Design the floor of a benchtop cell sorter of 132 kg; 200 are built a year. From the front left corner at bench level, six M8 feet meet its underside (z = 25) at x = 55, 650, 1160 and y = 185, 630, while steel walls stand at x = 2, 100 and 693 and y = 150 and 330, the first with a front return ending at y = 42, the right cover's inside is at x = 1218, and a ledge's side fills x 1216 to 1220 up to y = 230. The rear panel (y = 708) takes M4 screws at x = 200, 500, 1000 and M16 sockets at x = 760, 800, 840, all at z = 52; on the floor come M8 rod screws (1002 and 1070, 165), a 13 mm drain (130, 324), three boards with 90 x 60 hole patterns (x = 250, 430, 570, y = 290), a power supply (150 x 50 about 260, 590), a fuse block (124 and 176, 675), three earth screws (70; 540, 565, 590) and four ledge screws (750 and 935; 120 and 200).

The feet do not stand under the walls: the rear one at x = 650 is 43 mm from the nearest. Each pushes up with about 132 x 9.81 / 6 = 216 N, so the floor itself has to bend little. I use 3 mm DC01, which is (3/2)³ = 3.4 times as stiff as 2 mm. Laser and brake need no tool of their own, and the steel welds to the walls.

The rear edge turns up 45 mm, to z = 70. That stiffens it and gives the sockets a flat face, with 10 mm of sheet above their 16.2 mm holes. The other edges stay flat.

Boards and ledge stand on press-in standoffs in drilled holes of 4.2 and 7.1 mm. Clinch nuts in 5.4 mm holes take the fuse block's and rear panel's screws.

A small notch at the front left clears the inside of the wall's bend. At the right the sheet stops at x = 1200 as far as y = 232, 16 mm short of the ledge's side.

The model, in CadQuery:

```python
"""Base."""

import cadquery as cq

WIDTH = 1220
DEPTH = 710
FOOT_H = 25
T = 2
BASE_T = 3
DECK = FOOT_H + BASE_T
FRONT = 40
BACK = DEPTH - T
KERB_TOP = 70
FEET = [(x, y) for x in (55, 650, 1160) for y in (185, 630)]
REAR_KERB, USB = [(x, 52) for x in (200, 500, 1000)], [(x, 52) for x in (760, 800, 840)]
CLINCH = {3: (4.2, 6.3, 1.5), 4: (5.4, 7.9, 2), 5: (6.4, 8.7, 2)}  # every thread in sheet is a clinch nut: its hole, body and height
NUT4 = CLINCH[4][0]
DOWNPIPE = (130, 324)
SAMPLE_X = 1036
SAMPLE_Y = 100
ROD_X = 34
ROD_Y = 65
RODS = [(SAMPLE_X + s * ROD_X, SAMPLE_Y + ROD_Y) for s in (-1, 1)]
HOOD_BACK = 230
TROUGH_SCREWS = [(x, y) for x in (750, 935) for y in (120, 200)]
SUPPLY_AT, FUSE_AT = (260, 590), (150, 675)
FUSE_SCREWS = [(FUSE_AT[0] + x, FUSE_AT[1]) for x in (-26, 26)]
EARTH_AT = [(70, y) for y in (540, 565, 590)]  # the first takes the incoming earth alone
SUPPLY_SCREWS = [(SUPPLY_AT[0] + a * 75, SUPPLY_AT[1] + b * 25) for a in (-1, 1) for b in (-1, 1)]
DETECTOR_SIZE = (100, 70)
DETECTOR_AT = [(x, 290) for x in (570, 430, 250)]
DETECTOR_HOLES = [
    (x + a * (DETECTOR_SIZE[0] / 2 - 5), y + b * (DETECTOR_SIZE[1] / 2 - 5))
    for x, y in DETECTOR_AT
    for a in (-1, 1)
    for b in (-1, 1)
]

# sheet with the rear kerb bent up, inner radius BASE_T
BEND = 2 * BASE_T
base = (
    cq.Workplane("YZ", origin=(T, 0, 0))
    .moveTo(FRONT + T, FOOT_H)
    .lineTo(BACK - BEND, FOOT_H)
    .tangentArcPoint((BACK, FOOT_H + BEND), relative=False)
    .lineTo(BACK, KERB_TOP)
    .lineTo(BACK - BASE_T, KERB_TOP)
    .lineTo(BACK - BASE_T, FOOT_H + BEND)
    .tangentArcPoint((BACK - BEND, DECK), relative=False)
    .lineTo(FRONT + T, DECK)
    .close()
    .extrude(WIDTH - 3 - T)
)

# clears the side panel's bend
base = base.cut(cq.Workplane("XY").box(3 * T, FRONT + 3 * T, DECK, centered=False))
# clears the ledge
base = base.cut(
    cq.Workplane("XY", origin=(WIDTH - 20, 0, 0)).box(20, HOOD_BACK + T, DECK, centered=False)
)

# holes in the deck
deck = cq.Workplane("XY", origin=(0, 0, DECK))
for spots, d in (
    (FEET + RODS, 9),
    (SUPPLY_SCREWS + EARTH_AT, 4.5),
    ([DOWNPIPE], 13),
    (FUSE_SCREWS, NUT4),
    (TROUGH_SCREWS, 7.1),
    (DETECTOR_HOLES, 4.2),
):
    base = base.copyWorkplane(deck).pushPoints(spots).hole(d, BASE_T)

# holes in the rear kerb, drilled from its inner face
kerb = cq.Workplane("XZ", origin=(0, BACK - BASE_T, 0))
for spots, d in ((REAR_KERB, NUT4), (USB, 16.2)):
    base = base.copyWorkplane(kerb).pushPoints(spots).hole(d, BASE_T)

result = base
```
